A telescopic shaft turns the tool of a picking robot. Three fixed carbon rails hang parallel, and a fourth tube slides between them. Design the block that joins the rails' lower ends and guides the sliding tube. Datum: top face on the shaft's axis, z up.

The rails are 14 mm across, on a radius of 23 mm, 120° apart. Each ends in a plug with an M4 thread, 11 deep. The sliding tube is 22 mm across and runs in a flanged plastic bush: 25 outside, 21.5 long in all, flange 28 by 1.5. Nothing may stand above the top face, because a rubber buffer lands there at full stroke. A second buffer is glued under the block, where the sliding tube's foot lands at the other end of the stroke: a hexagon 30.6 across flats, 10 thick, with a 23 mm hole.

An estimated 2.7 kN pulls the block down in the worst fall. Shaft torque peaks at 18 N m. Keep the block short, since its height is lost from the stroke. Dry hall; 120 a year.

Four bores must be parallel and correctly spaced or the tube binds. I mill the block from 6061 so that all of them can be cut from the top in one clamping.

The upper 16 mm is three-lobed and follows the rails. Below it a hexagonal collar, 30.6 across flats, carries the bush bore on to 22.5 mm in all, so the bush is held over its full length. The bush ends at 21.5 mm, and the collar goes only 1 mm further: at 11 mm instead of 6.5 it would hold no more of the bush and take 4.5 mm from the stroke. The 1 mm keeps the lower buffer off the bush. The buffer's hole is 23 mm and the bush 25 mm outside, so if they were flush, the landing foot would press the bush upward and could lift its flange above the top face. The bush's flange lies in a 1.5 mm pocket, level with the top.

The rails are bonded into sockets 11 mm deep. An M4 screw from below draws each onto a 2.5 mm floor and backs up the glue. In the worst fall 0.9 kN per rail on π × 14 × 11 = 484 mm² is 1.9 MPa. A sloping blend joins lobes and collar. There is no radial hole into the bore: it would end behind the bush, and nothing would use it.

The part in CadQuery (millimetres):

```python
"""Telescope guide."""

import math
import cadquery as cq

THIRDS = (0, 120, 240)
BOND = 0.1
QUILL_BUSH = (22.06, 25, 21.5, 28, 1.5)
COLLAR_AF = 30.6
RAIL_R = 23
RAIL_D = 14
LOBE_R = 11
GUIDE_H = 16
GUIDE_COLLAR = 6.5  # ends 1 mm below the bush, which keeps the buffer off it
GUIDE_BLEND = 5
GUIDE_SOCKET = 11
GUIDE_FLOOR = 2.5
LEAD = 0.3
CLEAR = {3: 3.4, 4: 4.5, 5: 5.5, 6: 6.6, 8: 9}
SPOT = {3: 6.2, 4: 8, 5: 10, 6: 11, 8: 14.5}


def polar(r, turn):
    return r * math.cos(math.radians(turn)), r * math.sin(math.radians(turn))


def regular(sides, af, r):
    """A polygon with a flat toward +x."""
    points = [polar(af / 2 / math.cos(math.pi / sides), (k + 0.5) * 360 / sides) for k in range(sides)]
    return cq.Sketch().polygon([*points, points[0]]).vertices().fillet(r)


def lobes(height):
    """The three-lobed outline of the telescope's blocks."""
    body = cq.Workplane("XY").circle(COLLAR_AF / 2 + 2.2).extrude(-height)
    lobe = cq.Workplane("XY").center(RAIL_R / 2, 0).slot2D(RAIL_R + 2 * LOBE_R, 2 * LOBE_R).extrude(-height)
    for turn in THIRDS:
        body = body.union(lobe.rotate((0, 0, 0), (0, 0, 1), turn))
    return (
        body.edges("|Z")
        .filter(lambda e: math.hypot(e.Center().x, e.Center().y) < COLLAR_AF / 2 + 3)
        .fillet(5.5)
    )


def turned(points):
    """A round cutter about z, from its (radius, z) profile."""
    return cq.Workplane("XZ").polyline(points).close().revolve(360, (0, 0), (0, 1))


RAILS = [polar(RAIL_R, t) for t in THIRDS]

collar = (
    cq.Workplane("XY", origin=(0, 0, -GUIDE_H))
    .placeSketch(regular(6, COLLAR_AF, 6))
    .extrude(-GUIDE_COLLAR)
)
blend = (
    cq.Workplane("XY", origin=(0, 0, -GUIDE_H))
    .placeSketch(regular(6, COLLAR_AF + 2 * GUIDE_BLEND, 6 + GUIDE_BLEND))
    .extrude(-GUIDE_BLEND, taper=45)
)
guide = collar.union(blend).intersect(lobes(GUIDE_H + GUIDE_COLLAR)).union(lobes(GUIDE_H))

bush_r = QUILL_BUSH[1] / 2
rim_r = (QUILL_BUSH[3] + 0.4) / 2
rim_z = -QUILL_BUSH[4]
end_z = -GUIDE_H - GUIDE_COLLAR
guide = guide.cut(
    turned(
        [
            (0, 0),
            (rim_r, 0),
            (rim_r, rim_z),
            (bush_r + LEAD, rim_z),
            (bush_r, rim_z - LEAD),
            (bush_r, end_z + LEAD),
            (bush_r + LEAD, end_z),
            (0, end_z),
        ]
    )
)

# the rails are bonded in, and their screws draw them onto the floor
socket_r = (RAIL_D + BOND) / 2
socket = turned(
    [
        (0, 0),
        (socket_r + LEAD, 0),
        (socket_r, -LEAD),
        (socket_r, -GUIDE_SOCKET),
        (CLEAR[4] / 2, -GUIDE_SOCKET),
        (CLEAR[4] / 2, -GUIDE_SOCKET - GUIDE_FLOOR),
        (SPOT[4] / 2, -GUIDE_SOCKET - GUIDE_FLOOR),
        (SPOT[4] / 2, -GUIDE_H - GUIDE_BLEND),
        (0, -GUIDE_H - GUIDE_BLEND),
    ]
)
for x, y in RAILS:
    guide = guide.cut(socket.translate((x, y, 0)))

result = guide
```
